A sweeping roller is driven at one end. At the other it needs a journal, which this part provides. All distances are along the roller's axis from the core's end face on the journal side; plus is outward.

- A plastic end plug has a 4.1 mm hole from -3 to +2.5 mm.
- The hollow core has one inner wall, from -71 to -73 mm, with a 4.2 mm hole.
- The plug at the driven end begins at -136 mm.
- A bronze bush, bore 4.05 mm, stands from +2.7 to +5.7 mm in a removable cap. The cap's floor is at +6.6 mm.

The journal carries 8 N at 1,250 rpm. Users pull the cap off to remove hair, and the roller works on wet floors. Number a year: 100,000.

The bush asks for a smooth 4 mm journal that doesn't rust. Drawn stainless wire has that diameter and surface already, so the shaft is wire, straightened, cut to 141.6 mm and chamfered by 0.3 mm at both ends. The chamfer also helps the user put the cap back.

A short stub in the plug would do for strength: 8 N at 1.7 mm from the plug gives only about 2 MPa. But the plug's hole is 5.5 mm long with 0.1 mm of play, and a stub could set in it at an angle of 1°. The shaft therefore runs on through the core's inner wall, 72 mm away, which holds it true while it is glued into the plug.

It continues to -135.5 mm, 0.5 mm short of the driven end's plug. Outward it ends at +6.1 mm, 0.5 mm short of the cap's floor. If the glue ever lets go, the shaft can't slide out of its bush.

The part in FreeCAD (millimetres):

```python
"""Roller shaft. It is the journal at the idle end."""

import FreeCAD as App
import Part
from FreeCAD import Vector

JOURNAL_D = 4
ROLLER_SHAFT = (-135.5, 6.1)


def spun(*corners):
    """A profile of (radius, z) revolved about an upright axis."""
    points = [Vector(0, radius, z) for radius, z in corners]
    profile = Part.Face(Part.makePolygon(points + points[:1]))
    return profile.revolve(Vector(0, 0, 0), Vector(0, 0, 1), 360)


r, (low, high) = JOURNAL_D / 2, ROLLER_SHAFT

result = spun((0, low), (r - 0.3, low), (r, low + 0.3), (r, high - 0.3), (r - 0.3, high), (0, high))
Part.show(result)
```
